We need the lower half of the joint that holds a quadcopter's four arms. The arms and a central spacer, all 6 mm thick, lie on this part. A plate above them carries captive M3 nuts.

Measured from the aircraft's centre, in plan:
- M3 arm bolts at (±19.5, ±34.1) and (±11.7, ±23.7)
- four M3 screws on a 30.5 mm square
- all have button heads below, 5.7 mm across and 1.65 mm high

Each arm carries a motor 111 mm beyond its outer bolt, lifting with up to 27 N. The arm bears on the upper plate 5.8 mm outside that bolt.

The arms' undersides are 10 mm above the ground, and at least 4 mm must stay free under the screw heads. It is used outdoors, in dust and grass. We build 400 a year.

The thrust tries to lever each arm's inner end down onto this plate. About the upper plate's edge the moment is 27 x 105.2 = 2,840 N mm. At the inner bolt, 18 mm away, that becomes about 160 N, which is little for an M3 bolt and lands right beside its head.

So the plate can be a flat sheet of phenolic laminate, drilled and routed, with no tooling. At 3 mm thick plus 1.65 mm of head it leaves 5.35 mm to the ground.

The outline follows the bolts. Four lobes, 10 mm wide, run out under the arm roots and end 5 mm past the outer bolts. This leaves 3.4 mm of laminate round each arm bolt's 3.2 mm hole and a full seat for the head. Between the lobes the sheet is cut back to save weight. The body is 38 to 40 mm wide, enough to take in the 30.5 mm square. There is also an 8 mm hole at the centre.

The part in CadQuery (millimetres):

```python
"""Clamp plate."""

import math
import cadquery as cq

MOTOR_X, MOTOR_Y = 111, 97  # 295 diagonal
ARM_SWEEP = 34.5
CORNERS = [(-1, -1), (1, -1), (1, 1), (-1, 1)]
CLAMP_T = 3
M3_CLEAR = 3.2
ARM_L, ROOT_ANGLE, BOLT_PITCH = 111, 53, 13
KEY_HALF = 19
CENTRE_HOLE = 8
LOBE_R = 5
STACK = 30.5  # standard square of flight stacks and video transmitters


def polar(radius, angle):
    return radius * math.cos(math.radians(angle)), radius * math.sin(math.radians(angle))


def square(pitch, y=0):
    return [(sx * pitch / 2, y + sy * pitch / 2) for sx, sy in CORNERS]


def across_y(half):
    """The corners (x, y, radius) of a right half, followed by their mirror images."""
    return half + [(-x, y, r) for x, y, r in reversed(half) if x]


def across_x(half):
    return half + [(x, -y, r) for x, y, r in reversed(half) if y]


def outline(corners):
    """A closed wire from corners (x, y, radius): straight sides joined by tangent arcs."""
    ends = []
    for before, (x, y, r), after in zip(corners[-1:] + corners, corners, corners[1:] + corners):
        at = cq.Vector(x, y)
        a, b = (cq.Vector(*before[:2]) - at).normalized(), (cq.Vector(*after[:2]) - at).normalized()
        half = a.getAngle(b) / 2
        ends.append((at + a * (r / math.tan(half)), at + (a + b).normalized() * (r / math.sin(half) - r), at + b * (r / math.tan(half))))
    last = ends[-1][2]
    profile = cq.Workplane("XY").moveTo(last.x, last.y)
    for start, middle, end in ends:
        profile = profile.lineTo(start.x, start.y).threePointArc((middle.x, middle.y), (end.x, end.y))
    return profile.close()


def root_point(along, across):
    """A point by the root of the rear left arm: along it from the outer bolt, and across it toward the tail."""
    bolt = cq.Vector(MOTOR_X, MOTOR_Y) - cq.Vector(*polar(ARM_L, ARM_SWEEP))
    at = bolt - cq.Vector(*polar(along, ROOT_ANGLE)) + cq.Vector(*polar(across, ROOT_ANGLE + 90))
    return at.x, at.y


ARM_BOLTS = [(sx * x, sy * y) for sx, sy in CORNERS for x, y in (root_point(0, 0), root_point(BOLT_PITCH, 0))]
LOBE = [(*root_point(11.5, -LOBE_R), 4), (*root_point(-LOBE_R, -LOBE_R), 4.8), (*root_point(-LOBE_R, LOBE_R), 4.8)]

plate = (
    outline(across_x(across_y([(KEY_HALF, 8, 10), (KEY_HALF + 1, 15, 10), (*root_point(9, -LOBE_R), 4), *LOBE[1:], (*root_point(10, LOBE_R), 4)])))
    .pushPoints(ARM_BOLTS + square(STACK))
    .circle(M3_CLEAR / 2)
    .moveTo(0, 0)
    .circle(CENTRE_HOLE / 2)
    .extrude(CLAMP_T)
)

result = plate
```
